When a cut pulls up on the rim of our 150 mm rotary platter, something below must hold it down: about 1 kN in the worst case. That is this part's job. It turns with the spindle and slides on the body.

Datum is the body's thrust face, looking up from below. A 36 mm bore opens in it. The face lies in a recess 54 mm across and 9 mm deep, and nothing may stick out of the recess. The spindle fills the bore, stops 0.5 mm short of the face, and has a 15.5 mm centre hole and four M4 threads, 8 mm deep, on a 13 mm radius.

Lift must be adjustable to about 0.05 mm at assembly and again after wear, from below. It gets way oil. One per table, 1,000 tables a year.

Fine adjustment decides this part. Shims would have to be ground to suit each table. Instead four M4 screws pull the plate towards the spindle's end, and four M4 set screws in the plate push against that end. Working the two sets against each other fixes the gap at 0.05 mm and locks it. Both sets are on the 13 mm radius, 45 degrees apart, where the spindle has metal to push on.

The disc is 50 mm across in the 54 mm recess. It overlaps the body from 18 to 25 mm radius, about 950 mm2, so 1 kN gives only 1 MPa on the oiled face. It is 8 mm thick, which stays inside the 9 mm recess. Counterbores 4.4 mm deep sink the screw heads. A 16 mm hole continues the spindle's bore.

It is turned from free-cutting steel bar, drilled and blackened.

The model, in CadQuery:

```python
"""Retaining plate. Its thrust face is z = 0; the screws come from +z."""

import cadquery as cq

BREAK = 0.5
RETAINER_SCREWS = (13, 4, 0)
JACK_SCREWS = (13, 4, 45)
RETAINER_D = 50
RETAINER_T = 8
RETAINER_BORE = 16
RETAINER_CBORE = 4.4

screw_r, screw_count, screw_start = RETAINER_SCREWS
jack_r, jack_count, jack_start = JACK_SCREWS

plate = (
    cq.Workplane("XY")
    .circle(RETAINER_D / 2)
    .extrude(RETAINER_T)
    .faces(">Z")
    .edges()
    .chamfer(BREAK)
    .faces(">Z")
    .workplane()
    .hole(RETAINER_BORE)
    .faces(">Z")
    .workplane()
    .polarArray(screw_r, screw_start, 360, screw_count)
    .cboreHole(4.5, 7.5, RETAINER_CBORE)
    .faces(">Z")
    .workplane()
    .polarArray(jack_r, jack_start, 360, jack_count)
    .hole(4)
)

result = plate
```
